Design the pivot at the arm end of a drone's folding latch. A link pulls on it through a pack of disc springs, and it turns in the arm as the link swings through 22°.

From the pivot's centre: the arm has two cheeks with 10 mm reamed holes, 13.5 mm apart inside and 23 mm outside. The link's M4 stud crosses the pivot at mid-length, at right angles to it, and slides there. On the far side the stud carries disc springs 12 mm in diameter with a 4.2 mm bore, which need a flat seat. On the near side the link's end, a 6 mm hexagon, comes to rest against the pivot.

The pull is 1 kN when shut and 1.15 kN as the latch passes dead centre. It lives in mud and rain and is worked by hand several times a day. Quantity: 80,000 a year.

It is a small loaded pivot in the wet, so I turn it from hardened and tempered 420 stainless bar.

The diameter is 9.96 mm, 0.04 under the holes, so it turns by hand. At 23 mm long it ends flush with the cheeks, and one end is chamfered to lead it in.

Two flats are milled across the middle, 8 mm apart and 13 mm long. One seats the 12 mm springs, and the other stops the link. Across the pin a flat is only 5.9 mm wide, so the pack must go on with the inner rim of its end spring, round the 4.2 mm bore, against the pin. An outer rim would touch the flat only at two short arcs. The stud passes through a 4.1 mm cross hole between them.

That hole is the weak place. With 1.15 kN at the middle and 18.25 mm between the cheeks' centres, the bending is at most 5.2 N m. The section left there has a modulus of about 38 mm³, so the stress stays under 140 MPa, and the bar is good for about 600.

The model, in CadQuery:

```python
"""Long pin."""

import cadquery as cq

PIN_PLAY = 0.04
LONG_PIN = (10, 23, 8, 13)  # d, length, flats, flat_width
CROSS_HOLE = 4.1

d, length, flats, flat_width = LONG_PIN

flat_cuts = cq.Workplane("XY").rarray(flats + 2, 1, 2, 1).box(2, d, flat_width)
cross_hole = cq.Workplane("YZ").circle(CROSS_HOLE / 2).extrude(d / 2, both=True)

result = (
    cq.Workplane("XY", origin=(0, 0, -length / 2))
    .circle((d - PIN_PLAY) / 2)
    .extrude(length)
    .faces(">Z")
    .edges()
    .chamfer(0.5)
    .cut(flat_cuts)
    .cut(cross_hole)
)
```
